- Keeps 25 wafer frames from sliding out of a cassette's mouth; swung aside by one finger, never detached in use.
- Datum: an upright hinge axis in a side plate, z from the cassette's bottom edge. Room in height: z 0 to 142.
- Hinge holes, 2.4 mm: the upper opens at z 137 with its floor at z 128.5; the lower opens downward, straight from z 5 to 9.
- The frames' rims are arcs of 114 mm radius, centred 87.5 mm rearward and 106.5 mm inward of the axis.
- The plate's front outer corner is 19 mm from the axis; the retainer passes round it.
- Parks in an outer groove 20.5 to 24.5 mm rearward.
- The plate's underside is at z 3. Two notches let the retainer rise 0.3 mm above that, parked and shut.
- Mouth down, the frames push with 39 N.
- Wet clean room; 6,000 a year.

One piece of spring wire can be hinge, barrier and catch at once. I bend it as a tall C whose tips turn into the two holes.

The arm must clear the plate's corner at 19 mm and the rims, whose nearest point is 137.8 − 114 = 23.8 mm from the axis. At 22.5 mm, 1.8 mm wire passes the rims with 0.4 mm to spare.

The upper tip stands on its hole's floor at z 128.5. The lower arm runs at z 2.4, so its top sits 0.3 mm up in a notch and must spring down to leave. The upper arm, at z 141, stays just under the height limit.

The model shows the wire as it stands fitted. Bent to that shape it would lie slack in its notch, and the 0.3 mm of spring would hold it with only about 0.5 N. So I have it bent to a free shape that closes the C further: 91.5° instead of 90° at each end of the upright run, and the 133 mm between those bends bowed away from the hinge by 15°, on a radius of 509 mm. Sprung open into its holes, the run stands straight. That takes 190,000 MPa × 0.515 mm⁴ × 0.262 / 133 mm = 193 N·mm. The lower arm bears beside its hole, some 20 mm from the run, so the wire grips with about 10 N.

Mouth down, I estimate 1,100 MPa in hard-drawn 301, against a yield near 1,350. In 1.6 mm wire the same load would give about 1,570 and bend it for good.

All four bends and the bow lie in one plane, and the bends share one 2.7 mm radius, so a CNC wire bender makes it in one run. Passivating finishes it.

The model, in build123d:

```python
"""Retainer, in its fitted shape; the free wire is bent further. The tips lie on the z axis, the upright run toward +x."""

from build123d import *

WIRE_D, WIRE_R, ARM = 1.8, 2.7, 22.5
STEP_LOW = 3
STEP_HIGH = 137
DETENT = 0.3
ARM_LOW, ARM_HIGH = STEP_LOW + DETENT - WIRE_D / 2, 141
PIVOT_LOW = 6
PIVOT_HIGH = 8.5
TIP_PLAY = 0.5
TIP_HIGH = STEP_HIGH - PIVOT_HIGH  # stands on the floor of its hole and draws the lower arm into its notch
TIP_LOW = STEP_LOW + PIVOT_LOW - TIP_PLAY
# For the wire bender, in degrees: the free wire is bent further at each end of the run, and bowed along it; fitted, it stands straight
OVERBEND, CAMBER = 1.5, 15

with BuildPart() as wire:
    with BuildLine(Plane.XZ):
        FilletPolyline((0, TIP_HIGH), (0, ARM_HIGH), (ARM, ARM_HIGH), (ARM, ARM_LOW), (0, ARM_LOW), (0, TIP_LOW), radius=WIRE_R)
    with BuildSketch(Plane.XY.offset(TIP_HIGH)):
        Circle(WIRE_D / 2)
    sweep()

result = wire.part
```
